In a reel's line guide, a small pawl follows a grooved screw. This part closes the pawl's bore, holds the pawl in its groove and comes off for cleaning. Distances are forward from the carriage's front face.

- Carriage: acetal, 9.4 mm wide, with a stub threaded M7 × 0.5 and 3 mm long.
- The pawl's end lies at 3.5 mm. A loose thrust pad, 6 mm across and 1 mm thick, sits on it. Pawl and pad together need 0.1 to 0.2 mm of play.
- Room: 7 mm forward and 10 mm across over the guide's whole travel; a fixed hood lies beyond. At mid-travel there are 10.5 mm forward. There the hood's front edge hangs 1.7 mm below the cap's axis, 8.7 mm ahead of the fitted cap, and the way out below it is open.
- The owner has a small flat screwdriver.
- Light thrust, splash, grease; the whole guide moves to and fro.
- Make 200,000 a year.

The floor's depth does the work: 3.5 mm to the pawl, 1 mm of pad and 0.15 mm of play put it at 4.65 mm. The cap is 6.6 mm long and 9.4 mm across, with a 0.8 mm radius on its front edge, so it stays inside the room under the hood. Clearing the 3 mm stub takes its front to 9.6 mm, so it comes off at mid-travel, where there are 10.5 mm, and leaves below the hood's edge.

It is moulded in acetal, which is light and stands grease and water. The hole is moulded plain and tapped afterwards, so the tool needs no unscrewing core. The thread runs to 3.8 mm, past the end of the stub. A 7.5 mm mouth, 1.2 mm deep, guides the cap on and leaves 1.8 mm engaged, between three and four turns, enough for a light thrust.

A slot 1 mm wide and 0.9 mm deep takes the screwdriver and leaves about 1 mm of floor beneath it. The driver comes in under the hood's edge, tilted about 20°; the slot is wide enough for a thin blade to lean that far.

The part in OpenSCAD (millimetres):

```openscad
// Pawl cap.

$fn = 96;
eps = 0.01;

DRAFT = 0.6;
PAD_T = 1;
CARRIAGE_W = 9.4;
CARRIAGE_FACE = 6.3;
PAWL_Z = [1.1, 2.85, 9.8];
CAP_THREAD = 7;
CAP_PITCH = 0.5;
CAP_MOUTH = [7.5, 1.2];
CAP_THREAD_L = 3;
CAP_L = 6.6;  // short, so that cap and pawl come out under the hood
CAP_FILLET = 0.8;
PAWL_PAD_AT = PAWL_Z[2] + 0.15;
CAP_TAP = CAP_THREAD_L + 1.6 * CAP_PITCH;
CAP_SLOT = [1, 0.9];
CAP_DEPTH = PAWL_PAD_AT + PAD_T - CARRIAGE_FACE;

module bore(d, depth) {
    translate([0, 0, -eps])
        cylinder(d = d, h = depth + eps);
}

module cap() {
    steps = $fn / 4;
    fillet_z = CAP_L - CAP_FILLET;
    fillet_x = CARRIAGE_W / 2 - fillet_z * tan(DRAFT) - CAP_FILLET / cos(DRAFT);

    rotate_extrude()
        polygon([
            [0, 0],
            [CARRIAGE_W / 2, 0],
            for (i = [0 : steps])
                let (a = DRAFT + (90 - DRAFT) * i / steps)
                    [fillet_x + CAP_FILLET * cos(a), fillet_z + CAP_FILLET * sin(a)],
            [0, CAP_L],
        ]);
}

// for a screwdriver, from below the hood's front edge
module slot() {
    translate([0, 0, CAP_L])
        cube([CARRIAGE_W, CAP_SLOT[0], 2 * CAP_SLOT[1]], center = true);
}

difference() {
    cap();
    slot();
    bore(CAP_MOUTH[0], CAP_MOUTH[1]);
    bore(CAP_THREAD, CAP_TAP);
    bore(CAP_THREAD - CAP_PITCH, CAP_DEPTH);
}
```
